A carriage on an overhead robot has to tow the end of a plastic cable chain that runs beside it. Datum is the midpoint between two M6 threads in the carriage's flat top, 40 mm apart along the travel. The carriage ends 32 mm to the right of it. The chain's centre line lies 88.1 mm to the right; its end bracket is 85 mm wide, stands at the height of the carriage top or just above, and has two M6 threads 40 mm apart across the travel. The free chain with its cables weighs up to 40 N and, reaching 1.3 m along the travel, twists its support with about 25 N m. Thirty are needed a year.

Both fixings lie at nearly the same height, so a flat plate does the job with no bend. It is laser-cut from 4.76 mm S235 and painted.

The plate is 150.6 mm long. It starts 20 mm behind the carriage screws and ends level with the chain bracket's outer edge, so the whole bracket rests on steel. Its width is 70 mm.

Twist is the larger load: 25 N m in a 70 x 4.76 mm strip gives 3T/bt² = 47 MPa. The weight, 56 mm out from the carriage's edge, adds about 8 MPa in bending. S235 has plenty in hand.

Four 6.6 mm holes take the M6 screws, two along the travel for the carriage and two across it for the chain. The laser cuts them with the outline.

The model, in CadQuery:

```python
"""Carriage arm. Takes the Y chain's moving end along."""

import cadquery as cq


def row(count, pitch, middle=0):
    return [middle + (k - (count - 1) / 2) * pitch for k in range(count)]


T5 = 4.76
CLEAR = {3: 3.4, 4: 4.5, 5: 5.5, 6: 6.6, 8: 9, 10: 11, 12: 13.5, 20: 22}
SIDE_X = -150
SIDE_W = 76.2
LINK = 65
CHAIN_W = 85
CHAIN_SCREW = 20
CHAIN_LINKS = {"X": (17, 16), "Y": (16, 12), "Z": (20, 6)}  # in the fixed and in the moving run
TROUGH_W = 100
Y_CHAIN_X = SIDE_X + SIDE_W / 2 + TROUGH_W / 2
Y_BEND = 1010
ARM_W, Y_ARM_Y = 70, Y_BEND - (CHAIN_LINKS["Y"][1] + 0.5) * LINK
ARM_SCREWS = [(SIDE_X, Y_ARM_Y + y) for y in row(2, 40)]


def plate(size, t, corner=6):
    return cq.Workplane("XY").box(*size, t, centered=(True, True, False)).edges("|Z").fillet(corner)


reach = Y_CHAIN_X - SIDE_X
arm = (
    plate((reach + CHAIN_W / 2 + 20, ARM_W), T5)
    .translate(((reach + CHAIN_W / 2 - 20) / 2, 0, 0))
    .faces(">Z")
    .workplane(origin=(0, 0, T5))
    .pushPoints([(0, y - Y_ARM_Y) for _, y in ARM_SCREWS] + [(x, 0) for x in row(2, 2 * CHAIN_SCREW, reach)])
    .hole(CLEAR[6])
)

result = arm
```
